Each leaf spring of a 92 t container carrier hangs at one end from a pin under the frame. Design the cheek that holds one end of that pin; two cheeks make a fork.

Take the pin's axis as datum. The underside of the frame's girder lies 110 mm above it, and the cheek joins the frame there. The spring's eye is 100 mm wide and needs a gap of 102. The pin is 50 mm thick. Its head lies on the outer cheek and is held by an M10 screw, 38 mm above the axis.

At worst the eye pushes up with 124 kN, pulls lengthwise with 53 kN in an emergency stop, and pushes sideways with 22 kN in a bend. The two pin seats must line up although the frame distorts in welding. Expect salt spray and grit. We need 480 a year.

The sideways push settles the thickness. If one cheek takes all 22 kN, 110 mm below the girder, its root sees 2.4 kNm. A root 300 mm long and 25 thick has a modulus of 31,250 mm³, so the stress is 77 MPa. At 15 mm it would be 215 MPa, too much for a weld that is loaded in every bend.

The cheek is plasma-cut from S355 plate, which welds readily to the frame. It widens from a rounded foot to those 300 mm at the girder, where the lengthwise pull also needs length.

Upward, each cheek carries 62 kN. Between its 1 mm lead-ins the bore is 23 mm long, so the pin presses with 62,000 / (50 × 23) = 54 MPa.

The 50 mm bore is cut after welding, through both cheeks in one pass, so that they line up. The M10 hole above it takes the pin's screw. Both cheeks have it, so one part serves either side.

The part in FreeCAD (millimetres):

```python
"""Leaf cheek."""

import FreeCAD as App
import Part
from FreeCAD import Vector

TYRE_D = 1640
AXLE_Z = TYRE_D / 2
DECK_Z = 2100
LEAD_IN = 1
FLANGE_T = 20
WEB_H = 480
STRIP_T = 20
SPINE_TOP = DECK_Z - STRIP_T
GIRDER_Z = SPINE_TOP - WEB_H - 2 * FLANGE_T
LEAF_EYE_Z = 630
LEAF_PIN_D, LEAF_CHEEK_T, LEAF_SCREW_R = 50, 25, 38


def outline(*corners):
    points = [Vector(*c) for c in corners]
    return Part.Face(Part.makePolygon(points + points[:1]))


def spin(outside):
    """Revolves an outer contour."""
    contour = [(0, outside[0][1])] + outside + [(0, outside[-1][1])]
    section = outline(*[(r, 0, z) for r, z in contour])
    return section.revolve(Vector(0, 0, 0), Vector(0, 0, 1), 360)


def seat(d, places, thick):
    """Bored holes through a plate that lies about Z = 0, with a lead-in on both faces."""
    r, low, high = d / 2, -thick / 2, thick / 2
    tool = spin([(r + LEAD_IN, low), (r, low + LEAD_IN), (r, high - LEAD_IN), (r + LEAD_IN, high)])
    return [tool.translated(Vector(x, y, 0)) for x, y in places]


top = GIRDER_Z - AXLE_Z - LEAF_EYE_Z
low = -LEAF_CHEEK_T / 2
cheek = outline((-150, top, low), (-55, -60, low), (55, -60, low), (150, top, low))
cheek = cheek.extrude(Vector(0, 0, LEAF_CHEEK_T))

lower_corners = [e for e in cheek.Edges
                 if abs(e.CenterOfMass.y + 60) < 0.01 and abs(e.CenterOfMass.z) < 0.01]
cheek = cheek.makeFillet(50, lower_corners)

cheek = cheek.cut(Part.makeCylinder(10 / 2, LEAF_CHEEK_T + 2, Vector(0, LEAF_SCREW_R, low - 1)))
for hole in seat(LEAF_PIN_D, [(0, 0)], LEAF_CHEEK_T):
    cheek = cheek.cut(hole)

result = cheek
Part.show(result)
```
